Design the wiping layer of a washable pad for a square window robot. A loop cloth of the same outline is sewn behind it, and an edging adds 2 mm beyond every cut edge. From the robot's centre, with y along its travel, the finished pad must leave free a suction opening of 99.5 x 122.5 mm. It must also clear two tracks centred at x = ±86.5 and 14.5 mm wide, with scrapers 18 mm wide across their ends out to y = ±44, and corner beads that begin 80 mm from both centre lines with a 16 mm inner radius. Rollers touch the window frame at 107.5 mm, and the pad should wipe as near to it as it can. It is pressed on wet glass with about 11 N and washed often.

To wipe close to the frame, the cloth is cut 206 mm square. With its edging it reaches 105 mm from the centre, 2.5 mm inside the rollers. The material is microfibre terry with a pile of 3 mm, which takes up water and survives washing.

The centre opening is cut 103.5 x 126.5 mm, so the edging brings it to the size of the suction opening. Two side notches, 93.6 mm long, clear tracks and scrapers. The cloth before and behind each notch wipes away the track's trail. The corners are cut from 76.7 mm outward, which leaves 1.3 mm to the beads after edging. All cuts go straight through one flat layer, so a single die makes the piece in one stroke.

The part in CadQuery (millimetres):

```python
"""Cleaning pad."""

import cadquery as cq


def four(x, y):
    return [(sx * x, sy * y) for sy in (1, -1) for sx in (1, -1)]


PAD = 210
PILE = 3
HEM = 2
OPENING, OPENING_R = (99.5, 122.5), 6
NOTCH_X, NOTCH_L, PAD_CORNER, PAD_CORNER_R, PAD_R = 74.4, 89.6, 78.7, 16, 3


def corner_cuts(edge, radius):
    """The four cut-outs that begin so far from the middle."""
    return (
        cq.Workplane("XY")
        .pushPoints(four(edge + 40, edge + 40))
        .rect(80, 80)
        .extrude(PILE)
        .edges("|Z")
        .fillet(radius)
    )


def pad_edge(inset):
    notches = (
        cq.Workplane("XY")
        .rarray(2 * NOTCH_X + 60, 1, 2, 1)
        .rect(60 + 2 * inset, NOTCH_L + 2 * inset)
        .extrude(PILE)
        .edges("|Z")
        .fillet(PAD_R + inset)
    )
    return (
        cq.Workplane("XY")
        .rect(PAD - 2 * inset, PAD - 2 * inset)
        .extrude(PILE)
        .cut(corner_cuts(PAD_CORNER - inset, PAD_CORNER_R + inset))
        .cut(notches)
        .edges("|Z and (>X or <X or >Y or <Y)")
        .fillet(PAD_R - inset)
    )


def pad_opening(inset):
    return (
        cq.Workplane("XY")
        .rect(OPENING[0] + 2 * inset, OPENING[1] + 2 * inset)
        .extrude(PILE)
        .edges("|Z")
        .fillet(OPENING_R + inset)
    )


result = pad_edge(HEM).cut(pad_opening(HEM))
```
